Ahead of each aileron, a drone's wing is open at the back between its two 1.2 mm skins, and needs closing with a member that ties them together. Measure x aft from the hinge line. Two ribs square to that line stand 899 mm apart and bound the gap. The aileron's round nose has a radius of 15.2 mm at the inboard end and 12.3 mm at the outboard end, and must turn freely. About 20 mm ahead of the hinge the wing is 36 mm thick inboard and 30 mm outboard. About halfway along, the aileron's middle hinge is bonded to this member on a 40 x 16 mm foot, and passes about 100 N as the wing bends at 3 g. A foam core is bonded to the front. Two per aircraft make 120 a year.

This is a long, flat, lightly loaded strip whose edges are all glued. Plywood takes glue well on face and edge, and the laser cuts the taper at no extra cost.

At 4 mm thick it gives each skin a 4 mm glue edge. The length is 899.0 mm: the 899.2 mm between the ribs, less a 0.1 mm glue line at each end. A strip of the full length would leave no room for glue there. The height falls from about 33 to 27 mm, which is the wing's thickness less two skins and two 0.1 mm glue lines. It is measured where the wing is thinnest across the strip, so the square edges never push the skins out.

The strip is straight and stands 2 mm clear of the nose at the inboard end, and further at the outboard end, where the nose is smaller. The middle hinge needs no holes: 100 N on a 640 mm² foot is only 0.16 MPa in shear. The load acts at the hinge line, 17.2 mm behind the strip, so it also tilts the foot with 1.7 N m, and pulls at the upper or lower edge of its 16 mm height with about 1.0 MPa. Birch holds several times that across its grain, and so does epoxy on a roughened foot.

The part in CadQuery (millimetres):

```python
"""Aileron web. A tapered strip between the skins, before the aileron. The finished strip's x runs along the hinge from the aileron's inboard end,
y up from the hinge line, and z aft from the middle of the strip's thickness, 19.2 mm ahead of that line."""

import math
import cadquery as cq

UPPER, LOWER = FACES = (1, -1)
BOND = 0.1
WING_SKIN = 1.2
PLY = 4
ROOT_ROWS = [
    (85, -640, 440, 262, 16, 0.55), (125, -610, 440, 226, 16, 0.5), (160, -548, 434, 188, 15, 0.38), (182, -478, 426, 164, 15, 0.3),
    (205, -420, 416, 142, 14, 0.23), (232, -364, 402, 121, 14, 0.16), (262, -308, 390, 104, 14, 0.1), (300, -242, 375, 88, 14, 0.05),
    (350, -180, 360, 77, 14, 0.02), (400, -146, 350, 72, 14, 0), (440, -133, 345, 70, 14, 0), (480, -129, 342, 69, 14, 0),
    (515, -127, 340, 68, 14, 0),
]
ROOT_SECTION, TIP_SECTION, TAPER_END = ROOT_ROWS[-2][1:5], (-44, 259, 44, 9), 1920
TRAILING_EDGE = 1.5  # half its thickness
AILERON_FROM = 899
AILERON_TO = 1796
AILERON_SHARE = 0.76
FLAP_GAP = 1
UP = (0, 0, 1)


def blend(a, b, share):
    return tuple(p + (q - p) * share for p, q in zip(a, b))


def foil_height(u, thickness, camber, full, face, edge=TRAILING_EDGE):
    """Height of one face of a NACA four-digit section at the share u of its chord."""
    naca = 10 * (0.2969 * math.sqrt(u) - 0.126 * u - 0.3516 * u**2 + 0.2843 * u**3 - 0.1036 * u**4)
    return 4 * camber * u * (1 - u) + face * (thickness / 2 * (naca + 4 * full * u**3 * (1 - u)) + edge * u)


def foil_at(row, x, face):
    return foil_height((x - row[1]) / (row[2] - row[1]), *row[3:], face)


def wing_row(y):
    return (y, *blend(ROOT_SECTION, TIP_SECTION, y / TAPER_END), 0)


def aileron_section(y):
    """The hinge point at y and the nose radius there."""
    row = wing_row(y)
    x = row[1] + AILERON_SHARE * (row[2] - row[1])
    top, bottom = (foil_at(row, x, face) for face in FACES)
    return cq.Vector(x, y, (top + bottom) / 2), (top - bottom) / 2 - 0.3


HINGES, NOSES = zip(aileron_section(AILERON_FROM), aileron_section(AILERON_TO))
HINGE_LENGTH = (HINGES[1] - HINGES[0]).Length
HINGE_WAY = (HINGES[1] - HINGES[0]).normalized()
HINGE_AFT = HINGE_WAY.cross(cq.Vector(UP))
AILERON_HINGE = cq.Plane(HINGES[0], HINGE_AFT, HINGE_AFT.cross(HINGE_WAY))
COVE = [-nose - 2 for nose in NOSES]  # the rear face of the web before the aileron

ends = (BOND - FLAP_GAP, HINGE_LENGTH + FLAP_GAP - BOND)  # a glue line before each rib
edges = {}
for face in FACES:
    for y in ends:
        spots = [AILERON_HINGE.toWorldCoords((x, y, 0)) for x in (COVE[0], COVE[0] - PLY)]
        edges[face, y] = face * (min(face * (foil_at(wing_row(p.y), p.x, face) - p.z) for p in spots) - WING_SKIN - BOND)

result = (
    cq.Workplane("XY")
    .polyline([(y, edges[LOWER, y]) for y in ends] + [(y, edges[UPPER, y]) for y in ends[::-1]])
    .close()
    .extrude(PLY / 2, both=True)
)
```
